Please design the bracket that holds a 70 mm conduit and a junction box beside a robot's elbow.

It bolts to the rear face of an aluminium plate with two M8. Datum is the upper one: x forward, y outward from the robot, z up. The lower M8 is at z = −40.

The junction box, 46 wide and 72 high, faces forward from the same plane x = 0. Its two M5 threads are at y = 44, z = 9 and −43. The conduit's saddle sits on an outward-facing plane at y = 79, with M6 screws at (x, z) = (−23.3, −23.8) and (−116.7, 21.8).

The conduit pulls with up to 200 N as the arm moves. Spatter falls on everything here. One per robot, 400 a year.

The two loads hang on planes at right angles, so one bend makes the part. A leg lies flat on the plate and runs outward past its edge to carry the junction box. A wing turns back from it for the saddle. I use 6 mm steel, laser-cut with all its holes and outline in one go.

The conduit's middle is 70 mm behind the plate and 79 + 35 = 114 mm out from the M8s. The worst pull is level and square to the line between them, with a lever of √(70² + 114²) = 134 mm: 200 × 0.134 = 26.8 N m. The leg is weakest across the M8 holes, where 76 − 2 × 9 = 58 mm of its height is left, so its section modulus is 58 × 6² / 6 = 348 mm³ and the stress is 77 MPa. That leaves plenty for knocks.

The wing rises toward its rear end, because the saddle lies at a slant and its rear screw is 46 mm higher than the front one. The front screw stays clear of the bend, whose inside radius is 6 mm. Both saddle threads are tapped through the plate.

CAD program (build123d, mm):

```python
"""Elbow bracket. In the plane of its bend: x forward, z across the robot and inward, y down.
The brief's datum, the upper M8 on the plate's face, is at (90, -241, -134)."""

from typing import NamedTuple
from build123d import *

PITCH = {3: 0.5, 4: 0.7, 5: 0.8, 6: 1, 8: 1.25, 10: 1.5, 12: 1.75, 16: 2, 20: 2.5}
CLEARANCE = {3: 3.4, 4: 4.5, 5: 5.5, 6: 6.6, 8: 9, 10: 11, 12: 13.5, 16: 17.5, 20: 22}
COUNTERBORE = {5: 10, 6: 11, 8: 15, 10: 18, 12: 20, 16: 26}


class Screws(NamedTuple):
    """A set of like screws. Their heads bear on seat, whose normal points to the heads; grip is what they clamp."""

    seat: Plane
    spots: list
    d: float
    grip: float
    length: float
    standard: str = "ISO4762"

    @property
    def size(self):
        return f"{self.standard} M{self.d}x{self.length}"

    @property
    def floor(self):
        return self.length + 3 * PITCH[self.d]

    def points(self, z=0):
        return [self.seat.from_local_coords((x, y, z)) for x, y in self.spots]

    def planes(self):
        return [Plane(point, self.seat.x_dir, self.seat.z_dir) for point in self.points()]

    def within(self, place):
        """The same screws, in the coordinates of a piece that stands on the plane place."""
        return self._replace(seat=Plane(place.location.inverse() * self.seat.location))

    def on(self, place):
        return self._replace(seat=Plane(place.location * self.seat.location))


def near(y, x=0, z=0):
    return Plane((x, y, z), (1, 0, 0), (0, -1, 0))


def far(y, x=0, z=0):
    return Plane((x, y, z), (1, 0, 0), (0, 1, 0))


def rear(x, y=0, z=0):
    return Plane((x, y, z), (0, -1, 0), (-1, 0, 0))


def clocked(plane, angle):
    return Plane(plane.location * Rot(0, 0, angle))


U_RISE = 235
BRACKET_T, BRACKET_BEND = 6, 6
CONDUIT_D = 70
SADDLE_T = 2
SADDLE_HOLE = 17
MOTOR_FACE_X = 90
ELBOW_BRACKET_Y, ELBOW_BRACKET = (-114, -213), [(-48, 232, 10), (-20, 296, 10), (76, 262, 10), (MOTOR_FACE_X + 1, 262, 0), (MOTOR_FACE_X + 1, 186, 0), (50, 186, 10)]
ELBOW_BRACKET_SCREWS = Screws(rear(MOTOR_FACE_X - BRACKET_T, -134, U_RISE), [(0, -34), (0, 6)], 8, BRACKET_T, 20)
ELBOW_CLAMP = clocked(near(ELBOW_BRACKET_Y[1], 20, 240), -26)
JUNCTION_SPOT = (-178, 224)
JUNCTION_SCREWS = Screws(rear(MOTOR_FACE_X - BRACKET_T, *JUNCTION_SPOT), [(0, -26), (0, 26)], 5, BRACKET_T, 16)


def saddle_screws(plane, d, length=8, through=0):
    """through: a plate that they clamp under the saddle."""
    return Screws(plane.offset(SADDLE_T), [(-d / 2 - SADDLE_HOLE, 0), (d / 2 + SADDLE_HOLE, 0)], 6, SADDLE_T + through, length)


ELBOW_BRACKET_BEND = [(MOTOR_FACE_X - BRACKET_T / 2, ELBOW_BRACKET_Y[0]), (MOTOR_FACE_X - BRACKET_T / 2, ELBOW_BRACKET_Y[1] + BRACKET_T / 2), (-60, ELBOW_BRACKET_Y[1] + BRACKET_T / 2)]


def cut(*shapes):
    add([solid for shape in shapes for solid in (shape if isinstance(shape, list) else [shape])], mode=Mode.SUBTRACT)


def rod(plane, d, start, end):
    return Solid.make_cylinder(d / 2, abs(end - start), plane.offset(min(start, end)))


def clearance(screws, sunk=0):
    holes = [rod(plane, CLEARANCE[screws.d], 1, -screws.grip - 1) for plane in screws.planes()]
    return holes + [rod(plane, COUNTERBORE[screws.d], 0, sunk) for plane in screws.planes() if sunk]


def tapped(screws, through=0):
    return [rod(plane, screws.d, 1 - screws.grip, -screws.grip - through - 1 if through else -screws.floor) for plane in screws.planes()]


def rounded(corners):
    """A polygon of (x, y) corners; a third number rounds that corner."""
    with BuildSketch() as outline:
        Polygon(*[corner[:2] for corner in corners], align=None)
        for x, y, *radius in corners:
            if radius and radius[0]:
                fillet(outline.vertices().sort_by_distance((x, y, 0))[0], radius[0])
    face = outline.face()
    return face if face.normal_at().Z > 0 else -face


def bent(middle, t, radius, across):
    """Sheet bent along a middle line of (x, z) corners, between two values of y; a third number is a corner's own inside radius."""
    corners = [Vector(x, z) for x, z, *_ in middle]
    normals = [(b - a).normalized().cross(Vector(0, 0, -1)) for a, b in zip(corners, corners[1:])]
    sides = []
    for side in (1, -1):
        sides.append([])
        for corner, given, before, after in zip(corners, middle, normals[:1] + normals, normals + normals[-1:]):
            turn, inside = before.cross(after).Z, (*given, radius)[2]
            point = corner + (before + after) * (side * t / 2 / (1 + before.dot(after)))
            sides[-1].append((point.X, point.Y, 0 if abs(turn) < 1e-6 else inside + t * (turn * side < 0)))
    return Solid.extrude(near(across[1]) * rounded(sides[0] + sides[1][::-1]), (0, across[0] - across[1], 0))


with BuildPart() as bracket:
    add(bent(ELBOW_BRACKET_BEND, BRACKET_T, BRACKET_BEND, (-2 * U_RISE, 0)))
    extrude(rounded([(x, -z, r) for x, z, r in ELBOW_BRACKET]), ELBOW_BRACKET_Y[1] - 1, mode=Mode.INTERSECT)
    cut(clearance(ELBOW_BRACKET_SCREWS.within(far(0))), clearance(JUNCTION_SCREWS.within(far(0))), tapped(saddle_screws(ELBOW_CLAMP, CONDUIT_D).within(far(0)), BRACKET_T))

result = bracket.part
```
